A line-following race car of about 1.5 kg steers with two free-running front wheels on smooth indoor boards. Design the tyre.

- Rim: a plain plastic cylinder, 38 mm in diameter and 28 mm wide, with no flanges. The tyre must not creep on it.
- The wheel's centre is 29 mm above the floor.
- Standing load 3.6 N; up to 33 N for a moment.
- It must grip sideways in bends, and roll over board joints 1 mm high without catching, also when steered across them.
- It must run round, because the front wheels set the height of line sensors close to the floor.
- Two are needed a year, and there is no money for a mould.

Grip at only 3.6 N calls for a soft tread, and a pair of tyres can't pay for a rubber mould. Foam tube, glued to the rim and trued on a lathe, meets both points. Truing also makes the tread run round, which keeps the sensors' height steady.

The outside is 58 mm, twice the height of the wheel's centre. That leaves about 10 mm of foam over the rim, enough to swallow a 1 mm joint. The width is the rim's full 28 mm, so glue holds the foam right to its edges.

The bore is 38.05 mm. The 0.05 mm leaves room for a film of contact adhesive, which stops creep on a rim without flanges. Both outer edges are rounded to 2.5 mm, so that a steered tyre climbs a joint instead of catching its corner.

The model, in OpenSCAD:

```openscad
// Front tyre.

$fn = 96;

FRONT_D = 58;
FRONT_W = 28;
RIM_D = 38;
TYRE_EDGE = 2.5;
GLUE_GAP = 0.05;

// The (radius, z) outline of a round piece, ready to revolve.
module half_section(bore, outside, width, edge) {
    hull() {
        translate([bore / 2, 0])
            square([(outside - bore) / 2 - edge, width]);
        for (z = [edge, width - edge])
            translate([outside / 2 - edge, z])
                circle(r = edge);
    }
}

module tyre(diameter, width) {
    rotate_extrude()
        half_section(RIM_D + GLUE_GAP, diameter, width, TYRE_EDGE);
}

tyre(FRONT_D, FRONT_W);
```
